The exoskeleton's foot needs something between its metal foot plate and a hall floor that has hydraulic oil on it. It must grip, and protect the floor from the metal.

Take the point under the ankle as datum, x forward, and measure y from the shoe's centre line. The plate's outline runs round circles of radius 46 at x = -64, 57 at x = 105 and 48 at x = 142. A tongue 84 mm wide, x = ±42, runs out sideways to y = 169 under the ankle block, with 16 mm corners and 20 mm blends at its root. The underside is flat, with four flush M6 screw heads at x = ±11, y = 95 and 155. Two windows go through the plate, from x = -50 to -14 and from 50 to 116, both from y = -24 to 24, and so do four M6 holes at x = -76 and 152, y = ±22, whose studs end inside the plate. There's 10 mm at most between plate and floor. One foot may carry 2.2 kN. We need three left and three right a year.

Oil on the floor rules out natural rubber, which swells, so the sole is NBR. It is cut by laser from 8 mm sheet. A moulded sole with a tread pattern would need a tool for six pieces a year.

Smooth rubber slides on a film of oil, so a plain underside would miss the grip that the sole must have. Grooves 4 mm wide and 3 mm deep therefore cross the underside every 12 mm, lengthwise and crosswise and out to the edge, so that the oil can escape. A tyre groover cuts them without a tool of our own. The grip must still be tried on the oily floor before the sole is used.

The outline follows the foot plate all round, tongue included, so no metal edge touches the floor and load under the ankle block is carried too. The outline holds roughly 38,000 mm², and less its windows the plate bears on 34,000 mm². There the 2.2 kN is only about 0.065 MPa. The lands between the grooves keep four ninths of that area, which makes it about 0.15 MPa, so 8 mm sheet still hardly compresses, and it stays inside the 10 mm allowed.

There are no holes. The sheet is glued on and covers the four screw heads, which keeps them off the floor; the sole has to be peeled to reach them. Both faces are alike as cut from the sheet, so the same blank turned over fits the other foot; only then is it grooved, in the face that lies on the floor. The program draws the left sole, and the right one is its mirror image.

The part in CadQuery (millimetres):

```python
"""Sole, as it lies under the left foot; the right one is its mirror image.

x = y = 0 is under the ankle, so the shoe's centre line lies at y = -125; z = 0 is halfway through the sheet.
"""

import math
import cadquery as cq

FOOT_Y = -125
SOLE_T = 8
GROOVE, GROOVE_DEPTH, GROOVE_STEP = 4, 3, 12  # they let the oil out from under the sole
FOOT_SHAPE = [(-64, FOOT_Y, 46), (105, FOOT_Y, 57), (142, FOOT_Y, 48), (105, FOOT_Y, 57)]


def around(items):
    """Each item with the one that follows it."""
    return zip(items, [*items[1:], items[0]])


def polar(radius, degrees, centre=(0, 0)):
    return centre[0] + radius * math.cos(math.radians(degrees)), centre[1] + radius * math.sin(math.radians(degrees))


def lobes(plane, circles):
    """The outline that a belt takes round circles (u, v, radius), anticlockwise."""
    normals = []
    for a, b in around(circles):
        du, dv = b[0] - a[0], b[1] - a[1]
        normals.append(math.degrees(math.atan2(dv, du) - math.acos((a[2] - b[2]) / math.hypot(du, dv))))
    outline = plane
    for k, (u, v, r) in enumerate(circles):
        sweep = (normals[k] - normals[k - 1]) % 360
        start, middle, end = [polar(r, normals[k - 1] + sweep * t, (u, v)) for t in (0, 0.5, 1)]
        outline = outline.lineTo(*start) if k else outline.moveTo(*start)
        outline = outline.threePointArc(middle, end)
    return outline.close()


bottom = cq.Workplane("XY", origin=(0, 0, -SOLE_T / 2))

ankle = (
    bottom.center(0, (FOOT_Y + 44) / 2)
    .rect(84, 44 - FOOT_Y)
    .extrude(SOLE_T)
    .edges("|Z")
    .fillet(16)
)

# a radius where the two outlines meet
sole = (
    lobes(bottom, FOOT_SHAPE)
    .extrude(SOLE_T)
    .union(ankle)
    .edges("|Z")
    .edges(cq.selectors.BoxSelector((-43, -90, -SOLE_T), (43, -60, SOLE_T)))
    .fillet(20)
)

crosswise = (
    bottom.pushPoints([(x, -70) for x in range(-96, 181, GROOVE_STEP)])
    .rect(GROOVE, 260)
    .extrude(GROOVE_DEPTH)
)
lengthwise = (
    bottom.pushPoints([(40, y) for y in range(-172, 33, GROOVE_STEP)])
    .rect(320, GROOVE)
    .extrude(GROOVE_DEPTH)
)

result = sole.cut(crosswise).cut(lengthwise)
```
